Under each drone motor sits a round speed controller that needs cooling, and the same part must close the motor's rubber mount from below. Thirty a year.

Datum: the motor's axis, on the face that carries the controller. The controller is a 41 mm disc on a 1 mm soft pad, held by two M2 screws at y = ±17. Soldered tails stick out under it at (-15, ±6.5), (15, ±8) and (16.5, 0).

Four dampers, 9.5 mm across, stand on the same face at radius 26.5, at 45° to the axes. An M2.5 screw comes down through each and must end in this part. A 62 mm plate closes the mount above. Between the two, the dampers grip the arm's ring, 45 mm inside and 63 mm outside, whose underside lies 5 mm above this face.

Expect up to 17 W in short climbs, in the propeller's downwash. Rotor thrust of 25 N passes through the four screws.

One piece of 6061 both clamps and cools. It is milled from two sides and black anodised. The disc is 62 mm across, like the plate above, and 5 mm thick in all, which gives the M2.5 and M2 screws full-depth threads without nuts.

Eight grooves, 3 mm wide and 3.5 mm deep, form fins on the underside. Their spacing is uneven on purpose: between y = 13.5 and 23 on each side the metal stays solid, because all six screws land there.

More surface stands on top, outside the controller: four groups of five teeth, 3.5 mm high, between radius 25 and 28.5. They leave the corners at 45° free for the dampers, and end 1.5 mm below the arm's ring, so that the rubber can give.

Five pockets, 5 mm wide and 1 mm deep, keep the soldered tails off the metal, so the controller can lie close on its pad.

CAD program (CadQuery, mm):

```python
"""Heat sink. z = 0 is the face that carries the controller. Fins lie below it, and stand round it between the dampers."""

import math
import cadquery as cq

DAMPER_R = 26.5
SEAT_D = 62
SINK_T, SINK_BODY_D, SINK_BODY_H, SINK_TOOTH_H, SINK_TOOTH_D = 1.5, 59, 3.5, 3.5, (50, 57)
SINK_GROOVES, SINK_GROOVE_W = (-24.5, -12, -7.2, -2.4, 2.4, 7.2, 12, 24.5), 3
SINK_TEETH, SINK_TOOTH_STEP, SINK_GAP = 5, 11, 2.5
ESC_SCREW_Y = 17
ESC_FEED = [(-15, 6.5), (-15, -6.5)]
ESC_PHASES = [(15, -8), (16.5, 0), (15, 8)]
TAIL_ROOM_D, TAIL_ROOM_DEPTH = 5, 1  # in pad and sink, under the soldered leads


def polar(r, angle, centre=(0, 0)):
    return centre[0] + r * math.cos(math.radians(angle)), centre[1] + r * math.sin(math.radians(angle))


def ring_of(r, count, start=0):
    return [polar(r, start + 360 * k / count) for k in range(count)]


DAMPERS = ring_of(DAMPER_R, 4, 45)
ESC_SCREWS = [(0, -ESC_SCREW_Y), (0, ESC_SCREW_Y)]


def discs(d, z0, z1, places=((0, 0),)):
    """Upright bosses or holes."""
    return cq.Workplane("XY", origin=(0, 0, z0)).pushPoints(places).circle(d / 2).extrude(z1 - z0)


bottom, reach = -SINK_T - SINK_BODY_H, SINK_TOOTH_STEP * SINK_TEETH / 2
grooves = (
    cq.Workplane("XY", origin=(0, 0, bottom))
    .pushPoints([(0, y) for y in SINK_GROOVES])
    .rect(SEAT_D, SINK_GROOVE_W)
    .extrude(SINK_BODY_H)
)
sink = discs(SEAT_D, -SINK_T, 0).union(discs(SINK_BODY_D, bottom, -SINK_T)).cut(grooves)

ring = cq.Workplane("XY").circle(SINK_TOOTH_D[1] / 2).circle(SINK_TOOTH_D[0] / 2).extrude(SINK_TOOTH_H)
gaps = (
    cq.Workplane("XY")
    .polarArray(DAMPER_R, -reach, 2 * reach, SINK_TEETH + 1)
    .rect(10, SINK_GAP)
    .extrude(SINK_TOOTH_H)
)
teeth = (
    cq.Workplane("XY")
    .polyline([(0, 0), polar(SEAT_D, -reach), polar(SEAT_D, reach)])
    .close()
    .extrude(SINK_TOOTH_H)
    .intersect(ring)
    .cut(gaps)
)
for angle in (0, 90, 180, 270):
    sink = sink.union(teeth.rotate((0, 0, 0), (0, 0, 1), angle))

result = (
    sink.cut(discs(2.5, bottom, 0, DAMPERS))
    .cut(discs(2, bottom, 0, ESC_SCREWS))
    .cut(discs(TAIL_ROOM_D, -TAIL_ROOM_DEPTH, 0, ESC_FEED + ESC_PHASES))
)
```
